When a client lies on our wash bed, the right shoulder and upper arm need a soft bolster at the side, or the arm slides off. It stands on a flat painted board.

Measure from the board's head edge and from the bed's centreline. The couch pad, 45 mm high, ends 228 mm from the centreline, and a fixed trim begins at 305 mm. Toward the feet the base of an emergency stop button begins 182 mm from the head edge. Nothing may lean over it, because the attendant strikes it with an open hand.

It has to rise clearly above the couch pad, with no edge that can be felt through a shirt. Wet hair drips on it, and it gets disinfected daily. Cleaners should be able to take it off.

The slot between couch and trim is 77 mm wide and the button limits the length to 182 mm, so the base is 170 × 60 mm. It stands 1 mm from the couch pad and leaves 16 mm to the trim and 6 mm to the button's base. At 72 mm high it rises 27 mm above the couch.

Integral-skin foam suits the drips and the disinfectant: the closed skin forms in the mould, so there is no cover to sew and no seam to soak.

The mould parts at the base, and the sides lean in by 1.5° so that the piece pulls out. The lean also takes the wing away from the button as it rises. The top edge is rounded at 24 mm, which leaves only a narrow flat of about 9 mm on the crest, and the upright corners at 28 mm. No edge is left to feel.

The flat base takes hook-and-loop tape, so the wing lifts off by hand.

The model, in build123d:

```python
"""Short wing. The origin is the middle of its base, 91 mm from the board's head edge and 259 mm from the bed's centreline; X runs toward the feet."""

import math
from build123d import *

WING, SHORT_WING = (270, 60, 72), 170


def cushion_body(length, width, height, corner, edge, below=0):
    """A cushion standing on z = 0, with draft and a rounded top; below: how far it runs on under its base."""
    grow = below * math.tan(math.radians(1.5))
    with BuildPart() as cushion:
        with BuildSketch(Plane.XY.offset(-below)):
            RectangleRounded(length + 2 * grow, width + 2 * grow, corner + grow)
        extrude(amount=height + below, taper=1.5)
        fillet(cushion.edges().group_by(Axis.Z)[-1], edge)
    return cushion.part


result = cushion_body(SHORT_WING, *WING[1:], 28, 24)
```
